Behind the touch screen of a delivery robot, the mast's back panel has an opening through which a technician reaches the screen's screws and plug. Design its cover.

- The opening is 130 mm wide and 96 mm high, with corners of R6, in flat 1.2 mm steel.
- Flat panel is available to 110 mm either side of the opening's middle, and 85 mm above and below it.
- Fixings can be set anywhere in that panel. They need 5 mm of metal between their centre and the opening.
- It comes off a few times in the robot's life, with a hand tool.
- It carries no load beyond a hand's push. It must not rattle while driving.
- Crates are loaded next to it, so it should stand out little and have no sharp edges. It is painted with the mast's colour.
- Yearly need: 200.

A flat plate laid over the opening is enough, since nothing loads it. I cut it by laser from 1.2 mm steel, like the panel it lies on, then tumble it to break the edges and powder coat it.

It measures 162 x 112 mm. At the sides it laps the panel by 16 mm, which makes room for the screws. Above and below, 8 mm covers the gap.

Four M3 screws go through 3.4 mm holes at ±73 mm across and ±40 mm up and down. That puts them 8 mm outside the opening and 8 mm inside the plate's edge, with clinch nuts in the panel behind. Held near all four corners, the plate lies flat and can't rattle. Only its own thickness and the low screw heads stand out towards the crates.

The model, in CadQuery:

```python
"""Mast hatch. The origin lies on the panel's outer face, 125 mm below the opening's middle; y points up the panel, and -z out of the mast."""

import cadquery as cq

SIDES = ENDS = (-1, 1)
CLEAR = {3: 3.4, 4: 4.5, 5: 5.5, 6: 6.6, 8: 9}  # clearance holes, ISO 273 medium
SKIN = 1.2
SCREEN_RISE = 125
HATCH_W, HATCH_H, HATCH_LAP = 130, 96, 16
HATCH_SCREWS = [(s * 73, SCREEN_RISE + e * 40) for e in ENDS for s in SIDES]

hatch = (
    cq.Workplane("XY")
    .center(0, SCREEN_RISE)
    .rect(HATCH_W + 2 * HATCH_LAP, HATCH_H + HATCH_LAP)
    .extrude(-SKIN)
    .edges("|Z")
    .fillet(6)
)
hatch = hatch.cut(
    cq.Workplane("XY")
    .pushPoints(HATCH_SCREWS)
    .circle(CLEAR[3] / 2)
    .extrude(-SKIN)
)

result = hatch
```
